Four identical gears, 400,000 a year, each slow a toy rover's drive by 2.8, on axes 9.5 mm apart, with module 0.5 teeth. They run loose and dry on 2 mm round steel shafts, or on the rounded corners of an axle 1.8 mm across flats, at up to 1,430 rpm. From the outer face of a gear's driven rim, the rims that it drives lie between 1.8 and 5.1 mm at its various places, and the next gear's hub on the same shaft begins at 7.65 mm; a child's 10 N push on the rover puts 7 N on the slowest gear's small teeth.

At 9.5 mm centres and module 0.5, a pair has 38 teeth, and 28 to 10 gives the 2.8. Ten teeth would be weak at the root, so the pinion's profile is shifted out by 0.3 module and the wheel's in by as much, which keeps the centres.

The wheel is 1.2 mm wide. The pinion runs on for 4 mm, to 5.2 mm from the datum, so one length reaches every rim that any of the four must drive. A plain hub continues to 7.5 mm and spaces the next gear with 0.15 mm of float.

The 2.2 mm bore runs on both the round shaft and the axle's corners, with 0.9 mm of wall under the pinion's roots. Acetal suits dry running on steel. All teeth lie in one mould half, and the gate is sunk 0.4 mm into the back, clear of the thrust face's neighbour.

CAD program (CadQuery, mm):

```python
"""Compound gear."""

from math import acos, cos, degrees, pi, radians, sin, tan
import cadquery as cq

PLAY = 0.2  # running fit, on the bore's diameter
GATE_POCKET = 0.4  # gates on faces that run or pass close are sunk so deep, at the radii that follow
FINE_GATE = 2.6
FINE = 0.5
PRESSURE_ANGLE = 20
LARGE_TEETH = 28
SMALL_TEETH = 10
FINE_FACE, FINE_PINION, COMPOUND_L = 1.2, 4, 7.5
SHIFT = 0.3  # profile shift, in modules: out on the pinion, in on the wheel
SHAFT_D = 2


def polar(r, angle):
    return r * cos(radians(angle)), r * sin(radians(angle))


def involute(teeth, module, addendum=0.95, dedendum=1.2, shift=0):
    """A spur gear's outline, with a tooth on +x."""
    thinning = 0.1 * module
    pitch = module * teeth / 2
    base, root, tip = pitch * cos(radians(PRESSURE_ANGLE)), pitch + (shift - dedendum) * module, pitch + (shift + addendum) * module
    thick = module * (pi / 2 + 2 * shift * tan(radians(PRESSURE_ANGLE))) - thinning
    roll = lambda r: tan(a := acos(min(base / r, 1))) - a
    half = lambda r: degrees(thick / (2 * pitch) + roll(pitch) - roll(r))
    low = base if base > root + 0.1 else root
    mid = (low + tip) / 2
    profile = cq.Workplane("XY")
    for k in range(teeth):
        at = lambda r, flank: polar(r, 360 * k / teeth + flank * half(r))
        profile = profile.lineTo(*at(root, -1)) if k else profile.moveTo(*at(root, -1))
        if low > root:
            profile = profile.lineTo(*at(low, -1))
        profile = (
            profile.threePointArc(at(mid, -1), at(tip, -1))
            .lineTo(*at(tip, 1))
            .threePointArc(at(mid, 1), at(low, 1))
        )
        if low > root:
            profile = profile.lineTo(*at(root, 1))
    return profile.close()


def fine_pinion():
    return involute(SMALL_TEETH, FINE, addendum=1, dedendum=1.3, shift=SHIFT)


def fine_wheel():
    return involute(LARGE_TEETH, FINE, addendum=1.1, dedendum=1.25, shift=-SHIFT)


gear = (
    fine_wheel().extrude(FINE_FACE)
    .union(fine_pinion().extrude(FINE_FACE + FINE_PINION))
    .union(cq.Workplane("XY").circle(1.88).extrude(COMPOUND_L))
    .cut(cq.Workplane("XY").circle((SHAFT_D + PLAY) / 2).extrude(COMPOUND_L))
    .cut(cq.Workplane("XY").center(FINE_GATE, 0).circle(0.6).extrude(GATE_POCKET))
)

result = gear
```
